A pool robot's brush roller is a plastic tube that turns on a fixed stainless axle, 10 mm in diameter. This part is the bearing at the tube's inner end.

- Datum: the robot's mid-plane, at 0 along the axle. A second roller begins on its far side and may turn the opposite way.
- Tube: end face at 7.5 mm, bore 47.6 mm from 8.3 mm on, outside about 52 mm. Two opposite windows in its wall, 7.6 mm wide, run from 11.4 to 15.0 mm.
- Brush on the tube: begins at 8 mm, mat about 58 mm across, fins to 84 mm. It must not creep toward the mid-plane.
- Load 55 N across the axle, at 52 rpm. Water and grit, no grease.
- Fitted by hand, without tools.
- 12,000 a year.

Acetal runs on stainless steel in water without grease. The load bears first on the bore's narrowest ring, not on its whole 17 mm. Once that ring has worn by 0.02 mm it is 3.7 mm long and carries 55/(10 × 3.7) = 1.5 MPa. At 52 rpm, or 0.03 m/s, this is still little for acetal, so further wear will come from grit and not from pressure. The bore is narrowest near the tube's end, with 0.12 mm of clearance a side, and opens toward both mouths, so a slightly bent axle doesn't pinch it.

A spigot fits the tube's bore with 0.03 mm a side. Two barbs, 7 mm wide and 0.6 mm high, snap into the tube's windows. Their undersides are formed by mould steel that reaches in through openings in the disc, so the injection mould needs no slides there.

The hub stops 0.3 mm short of the mid-plane, which leaves the opposite roller free. The disc's skirt, 62.6 mm across, ends 0.5 mm from the brush and stops the fins from creeping inward. Six ribs of 1.6 mm tie hub and spigot together.

The model, in CadQuery:

```python
"""End bush."""

import math
import cadquery as cq

THIN = 2.5
DRAFT = 0.6
SHUT_OFF = 3.2
THIN_R = THIN / 2
RIB_R = 0.6
AXLE_D = 10
TUBE_R = 26
BELL_R = 31.8
BRUSH_Y = (8, 153)
BARB_W = 7
BARB_H = 0.6
BARB_Y = 11.5


def tan(degrees):
    return math.tan(math.radians(degrees))


def rib(a, b, z0, z1, thick, draft=DRAFT):
    """A drafted rib from a to b in plan, thick at z0."""
    a, b = cq.Vector(*a), cq.Vector(*b)
    way, less = (b - a).normalized(), abs(z1 - z0) * tan(draft)
    side = cq.Vector(-way.y, way.x)

    def ring(z, e):
        start, end = a + way * e, b - way * e
        half = side * (thick / 2 - e)
        corners = (start - half, end - half, end + half, start + half)
        return cq.Wire.makePolygon([p + cq.Vector(0, 0, z) for p in corners], close=True)

    return cq.Solid.makeLoft([ring(z0, 0), ring(z1, less)], True)


def half_section(profile):
    """A sketch through (radius, z); a third number rounds that corner."""
    points = [(r, z) for r, z, *_ in profile]
    section = cq.Sketch().polygon(points + points[:1])
    for r, z, corner in (p for p in profile if len(p) > 2):
        section = section.vertices(cq.NearestToPointSelector((r, z, 0))).fillet(corner).reset()
    return section


def turned(*profile):
    """A body of revolution about z."""
    return cq.Workplane("XZ").placeSketch(half_section(profile)).revolve(360, (0, 0, 0), (0, 1, 0))


def polar(r, degrees):
    return r * math.cos(math.radians(degrees)), r * math.sin(math.radians(degrees))


def barb_windows():
    """The steel that forms the underside of the end bush's two barbs; it leans on the three sides where it shuts on the core."""
    lean = BARB_Y * tan(SHUT_OFF)
    return turned(
        (TUBE_R - 2.4, 0), (TUBE_R + 0.1 + lean, 0), (TUBE_R + 0.1, BARB_Y), (TUBE_R - 2.26, BARB_Y)
    ).intersect(
        cq.Workplane(obj=rib((0, -BELL_R), (0, BELL_R), 0, BARB_Y, BARB_W + 0.4 + 2 * lean, SHUT_OFF))
    )


bore, seat, face = AXLE_D / 2 + 0.16, TUBE_R - 2.23, BRUSH_Y[0] - 0.5
RIB_TOP = 12


def rib_corner(edge):
    """Whether an edge is an inside corner between a rib and the bush."""
    p = edge.positionAt(0.5)
    if not (bore + 2 < math.hypot(p.x, p.y) < seat - 1.5 and 3 < p.z < RIB_TOP + 0.01):
        return False
    if p.z > RIB_TOP - 0.01:
        return edge.Length() < 2  # the ends of the rib's top, not its long sides
    return edge.geomType() != "CIRCLE"


bush = turned(
    (bore + 0.5, 0.3), (bore + 3, 0.3), (bore + 3.5, 0.8), (BELL_R - 1.6, 0.8), (BELL_R - 0.6, 1.8),
    (BELL_R - 0.5, face), (BELL_R - 2.7, face), (BELL_R - 2.8, 3.2, THIN_R),
    (TUBE_R - 0.4, 3.2, THIN_R), (TUBE_R - 0.5, face), (seat, face, RIB_R), (seat, face + 7),
    (seat - 0.7, face + 8), (seat - 2, face + 8), (seat - 2.2, 3.2, THIN_R),
    (bore + 2.5, 3.2, THIN_R), (bore + 2.3, 18), (bore + 0.5, 18), (bore + 0.07, 17.5),
    (bore - 0.04, face - 0.5), (bore + 0.03, 0.7),
)
ribs = [rib(polar(bore + 1.5, a), polar(seat - 1.2, a), 3, RIB_TOP, 1.6) for a in range(0, 360, 60)]
bush = bush.union(cq.Workplane().newObject(ribs))
bush = bush.edges().filter(rib_corner).fillet(RIB_R)
bush = bush.cut(barb_windows())

barbs = turned(
    (seat - 1, BARB_Y), (seat + BARB_H, BARB_Y), (seat + BARB_H, BARB_Y + 0.6),
    (seat - 0.1, face + 7), (seat - 1, face + 7),
).intersect(cq.Workplane("XY").box(BARB_W, 2 * BELL_R, 20, centered=(True, True, False)))
bush = bush.union(barbs)

result = bush
```
